A tension spring balances each end of a drop-down cabinet door. This post holds the spring's hook on the moving side.

It stands square on the outer face of the door's stay, a steel plate 6 mm thick. An M6 x 12 screw comes from behind through a 6.6 mm hole in that plate. From 0.5 to 4.5 mm above the face, the post travels along a curved slot 14 mm wide in a fixed plate, and mustn't touch it.

The spring's middle plane lies 25.5 mm above the face. Its wire is 3.2 mm thick. The hook has to stay in that plane and turn on the post while the door swings through 80°. The pull is sideways, 77 N with the door shut and 296 N with it open.

The place is dry and indoors, but can't be greased easily. Two door ends per machine and 200 machines make 400 posts a year.

The hook pulls sideways 25.5 mm above the foot, so bending decides: 296 × 25.5 = 7,550 N mm. I turn the post from 12 mm bright bar in S235 and blacken it. In the 14 mm slot it keeps 1 mm on each side.

An M6 thread enters the foot, 13 mm deep; the screw reaches 6 mm into it. The weakest section is this bored foot: 7,550/159 = 47 N/mm², well below the steel's 235. The foot bears on a ring 11.4 mm outside and 6.6 mm inside, with an area of 67.9 mm² and a section modulus of 129 mm³. To keep either side of it from lifting, the screw must clamp with at least 7,550 × 67.9/129 = 3,970 N. An M6 of class 8.8, tightened to 9 N m, gives about 9,000/(0.2 × 6) = 7,500 N.

A groove 4 mm wide and 9 mm in diameter is centred 25.5 mm up. It gives the wire 0.8 mm of play, so the hook can turn but can't wander. A 2 mm lip closes it, which makes the post 29.5 mm long. The thread ends 10.5 mm short of the groove, so the neck is solid.

CAD program (build123d, mm):

```python
"""Spring post."""

import math
from build123d import *

STAY_X = 770
SPRING_X = 795.5
SPRING_POST_D, SPRING_GROOVE, SPRING_LIP, SPRING_HOLE_L = 12, (9, 4), 2, 13
UP = (Align.CENTER, Align.CENTER, Align.MIN)
CUT = Mode.SUBTRACT


def on(homes, pattern):
    """A pattern of places, repeated on each home."""
    return [home * place for home in homes for place in pattern]


def disc(d, z0, z1, mode=Mode.ADD, places=(Pos(),)):
    with Locations(*on(places, [Pos(0, 0, z0)])):
        Cylinder(d / 2, z1 - z0, align=UP, mode=mode)


def outline_sketch(corners, plane):
    """A closed outline of corners (u, v) or (u, v, radius)."""
    points, knees = [Vector(*c[:2]) for c in corners], []
    for k, corner in enumerate(corners):
        here, radius = points[k], corner[2] if len(corner) > 2 else 0
        back, ahead = (points[k - 1] - here).normalized(), (points[(k + 1) % len(points)] - here).normalized()
        half = math.radians(back.get_angle(ahead)) / 2
        knees.append([here + back * radius / math.tan(half), here + (back + ahead).normalized() * (radius / math.sin(half) - radius), here + ahead * radius / math.tan(half)] if radius else [here])
    edges = [Edge.make_three_point_arc(*knee) for knee in knees if len(knee) == 3]
    edges += [Edge.make_line(knees[k - 1][-1], knee[0]) for k, knee in enumerate(knees) if (knee[0] - knees[k - 1][-1]).length > 1e-6]
    face = Face(Wire(edges) if any(len(knee) == 3 for knee in knees) else Wire.make_polygon(points))
    with BuildSketch(plane) as sketch:
        add(face)
    return sketch.sketch


def turned(corners, mode=Mode.ADD):
    """A profile of corners (r, z), revolved about z."""
    revolve(outline_sketch(corners, Plane.XZ), Axis.Z, mode=mode)


reach = SPRING_X - STAY_X

r, neck, z0, z1 = SPRING_POST_D / 2, SPRING_GROOVE[0] / 2, reach - SPRING_GROOVE[1] / 2, reach + SPRING_GROOVE[1] / 2
top = z1 + SPRING_LIP
with BuildPart() as post:
    turned([(0, 0), (r - 0.3, 0), (r, 0.3), (r, z0), (neck, z0), (neck, z1), (r, z1), (r, top - 0.5), (r - 0.5, top), (0, top)])
    disc(6, 0, SPRING_HOLE_L, CUT)

result = post.part
```
